Design the left wall of a small tracked robot's hull, 1,000 a year. Positions are (x forward, z above the floor) in mm.

- M5 wheel bolts: (-73, 21), (5, 21), (88.5, 21) and (-14.5, 73.5).
- Track idler, M5: (116, 46.5), adjustable 2.5 mm each way along x.
- Gearmotor, seated inside: (-109.5, 49), with a 7 mm boss and two M3 holes 17 mm apart along x.
- Cross members, M3 screws from outside: (76.1, 76.9), (95.7, 54.3), (79, 34.5), (94.5, 34.5), (22, 37.5), (65.5, 37.5), (-143.1, 81.8), (-147.8, 48.1).
- A cover rests on the wall at z = 94. Its M3 screws come down at x = 63 and -136, 10 mm inboard of the wall's outer face.

Wheel centres stand 28.5 mm outside that face. The worst load is 45 N at the idler. Keep 10 mm clear of the floor and stay under 150 g. Use is indoors and dry.

One flat outline with many holes suits laser cutting, and a single bend gives the cover its seat. I use 2 mm 5052 aluminium, which bends without cracking; steel of that thickness would weigh about twice the limit.

The idler sets the strength. Its 45 N at 28.5 mm is 1.28 N m. With the idler fully forward, about 17 mm of sheet is left beside the slot, and the stress is about 110 MPa, against a yield of about 190.

The lower edge follows the wheels. It has an 8 mm radius round each road axle, 13 mm off the floor, and arches up to 24.5 mm between them. Bolt holes are 5.3 mm, and the idler has a slot with 5 mm between its end centres.

The top flange reaches 16 mm inward and has two 4.2 mm holes for clinch nuts, so the cover's screws need no spanner. The uppermost rear screw hole runs on upward as a short slot. Some spare holes are cut in the same pass.

The model, in build123d:

```python
"""Left side plate."""

import math
from build123d import *

LEFT, RIGHT = SIDES = (1, -1)
M3_CLEAR = 3.4
M5_CLEAR = 5.3
CLINCH_HOLE = 4.2
SHEET = 2
BEND_R = 2
FOLD = SHEET + BEND_R
HULL_Y = 71  # outer face of a side plate
HULL_TOP = 96
SIDE_TOP = HULL_TOP - SHEET - FOLD  # where a side plate's top bend starts
SIDE_FLANGE = 16
FLANGE_HOLE = 7.5  # from a cross plate's outer face, clear of the bend
FLANGE_CORNER = 2
TOP_SCREWS = [(x, s * 61) for x in (63, -136) for s in SIDES]
SLOT = 3.4
FACE_AT, FACE_SLOPE = (95.5, 66), 49
FACE_SCREWS = (21, -9)
NOSE_Z = 27
NOSE_SCREWS = (79, 94.5)
REAR_AT = (-153, 65)
REAR_LEAN = 8
REAR_SCREWS = (18, -16)
TRAY_Z = 30
TRAY_SCREWS = (22, 65.5)
SIDE_REAR_TOP, SIDE_REAR_LOW, SIDE_BELLY, SIDE_FRONT_TOP, SIDE_FRONT_LOW = -150, (-157, 39), (-122, 23.5), 76.5, (106.5, 55.5)
SIDE_LOBE, SIDE_ARCH = 8, 24.5  # radius round an axle; height of the arches between
SIDE_HOLES = [(-110, 30, 9), (-101.5, 31.5, 2.5), (-92, 31, 2.5), (-88, 22.5, 2.5), (-82, 31.5, 5), (-69, 50, 12), (-22, 32.5, 3), (27, 30.5, 5),
              (40, 37, 3), (47, 30.5, 3), (57, 33, 8), (66, 66, 3), (66, 27, 2.5)]  # spare: x, z, diameter
SIDE_SLOT = ((-96.5, 38), (-93.5, 38))
SIDE_NOTCH = 2.4  # by which the hole of the rear plate's upper screw runs on upward
BARREL_R = 1.7
GROUSER = 2.3
WHEEL_D = 34
ROAD_Z = GROUSER + BARREL_R + WHEEL_D / 2
IDLER_SLOT = (116, 46.5)
IDLER_TRAVEL, IDLER_SET = 2.5, -1.5  # each way along its slot, and its place with a new track; the rest takes up wear
AXLES = {"rear road wheel": (-73, ROAD_Z), "middle road wheel": (5, ROAD_Z), "front road wheel": (88.5, ROAD_Z), "idler": (IDLER_SLOT[0] + IDLER_SET, IDLER_SLOT[1]), "top roller": (-14.5, 73.5)}
SPROCKET = (-109.5, 49)
MOTOR_HOLES = 17
MOTOR_BOSS = 7


def slanted(at, angle, y_way):
    """The plane of a cross plate: x across the hull, y up its slope, z into the hull."""
    up = Vector(math.cos(math.radians(angle)), 0, math.sin(math.radians(angle)))
    return Plane((at[0], 0, at[1]), (0, y_way, 0), Vector(0, y_way, 0).cross(up))


FACE_PLANE = slanted(FACE_AT, 180 - FACE_SLOPE, -1)
NOSE_PLANE = slanted((0, NOSE_Z), 0, -1)
TRAY_PLANE = slanted((0, TRAY_Z), 0, -1)
REAR_PLANE = slanted(REAR_AT, 90 - REAR_LEAN, 1)
CROSS_SCREWS = [(p.X, p.Z) for plane, spots in ((FACE_PLANE, FACE_SCREWS), (NOSE_PLANE, NOSE_SCREWS), (TRAY_PLANE, TRAY_SCREWS), (REAR_PLANE, REAR_SCREWS))
                for p in (plane.from_local_coords((0, along, FLANGE_HOLE)) for along in spots)]
MOTOR_SCREWS = [(SPROCKET[0] + way * MOTOR_HOLES / 2, SPROCKET[1]) for way in (1, -1)]


def polar(r, angle, about=(0, 0)):
    return about[0] + r * math.cos(math.radians(angle)), about[1] + r * math.sin(math.radians(angle))


def side_sketch():
    """A side plate below its bend: x forward, y up."""
    rear, middle, front, idler = *(AXLES[k + " road wheel"] for k in ("rear", "middle", "front")), IDLER_SLOT
    notched = CROSS_SCREWS[-2]
    lobe = lambda axle, angle: polar(SIDE_LOBE, angle, axle)
    chin = math.degrees(math.atan2(idler[1] - front[1], idler[0] - front[0])) - 90
    with BuildSketch() as plate:
        with BuildLine():
            Polyline(lobe(idler, 85), SIDE_FRONT_LOW, (SIDE_FRONT_TOP, SIDE_TOP), (SIDE_REAR_TOP, SIDE_TOP), SIDE_REAR_LOW, SIDE_BELLY, lobe(rear, 258))
            ThreePointArc(lobe(rear, 258), lobe(rear, 280), lobe(rear, 302))
            ThreePointArc(lobe(rear, 302), ((rear[0] + middle[0]) / 2, SIDE_ARCH), lobe(middle, 238))
            ThreePointArc(lobe(middle, 238), lobe(middle, 270), lobe(middle, 301))
            ThreePointArc(lobe(middle, 301), ((middle[0] + front[0]) / 2, SIDE_ARCH), lobe(front, 239))
            ThreePointArc(lobe(front, 239), lobe(front, 270), lobe(front, chin))
            Line(lobe(front, chin), lobe(idler, chin))
            ThreePointArc(lobe(idler, chin), lobe(idler, 20), lobe(idler, 85))
        make_face()
        for corner, r in ((SIDE_REAR_LOW, 5), (SIDE_BELLY, 20), (SIDE_FRONT_LOW, 6)):
            fillet(plate.vertices().sort_by_distance((*corner, 0))[0], r)
        with Locations(rear, middle, front, AXLES["top roller"]):
            Circle(M5_CLEAR / 2, mode=Mode.SUBTRACT)
        with Locations(idler):
            SlotCenterToCenter(2 * IDLER_TRAVEL, M5_CLEAR, mode=Mode.SUBTRACT)
        with Locations(SPROCKET):
            Circle((MOTOR_BOSS + 0.3) / 2, mode=Mode.SUBTRACT)
        with Locations(*MOTOR_SCREWS, *CROSS_SCREWS):
            Circle(M3_CLEAR / 2, mode=Mode.SUBTRACT)
        for x, z, d in SIDE_HOLES:
            with Locations((x, z)):
                Circle(d / 2, mode=Mode.SUBTRACT)
        add([slot_between(*SIDE_SLOT), slot_between(notched, (notched[0], notched[1] + SIDE_NOTCH))], mode=Mode.SUBTRACT)
    return plate.sketch


def slot_between(a, b):
    with BuildSketch(mode=Mode.PRIVATE) as slot:
        SlotCenterPoint(((a[0] + b[0]) / 2, (a[1] + b[1]) / 2), b, SLOT)
    return slot.sketch


def flange(plane, length, high):
    """A bend of 90 degrees and its flange. The plane's origin is where the bend starts on the outer face; x runs outward, y is the way it folds."""
    with BuildPart(mode=Mode.PRIVATE) as fold:
        with BuildSketch(plane):
            with Locations((0, FOLD)):
                Circle(FOLD)
                Circle(BEND_R, mode=Mode.SUBTRACT)
            Rectangle(FOLD, FOLD, align=Align.MIN, mode=Mode.INTERSECT)
            with Locations((BEND_R, FOLD)):
                Rectangle(SHEET, high - FOLD, align=Align.MIN)
        extrude(amount=length / 2, both=True)
        fillet(fold.edges().filter_by(Axis(plane.origin, plane.x_dir)).group_by(Axis(plane.origin, plane.y_dir))[-1], FLANGE_CORNER)
    return fold.part


with BuildPart() as plate:
    extrude(side_sketch(), amount=SHEET, dir=(0, 0, 1))
    add(flange(Plane(((SIDE_REAR_TOP + SIDE_FRONT_TOP) / 2, SIDE_TOP, 0), (0, 1, 0), (1, 0, 0)), SIDE_FRONT_TOP - SIDE_REAR_TOP, SIDE_FLANGE))
    with Locations(*[Location((x, SIDE_TOP + FOLD, HULL_Y - y), (90, 0, 0)) for x, y in TOP_SCREWS if y > 0]):
        Cylinder(CLINCH_HOLE / 2, 2 * SHEET + 1, mode=Mode.SUBTRACT)

result = plate.part
```
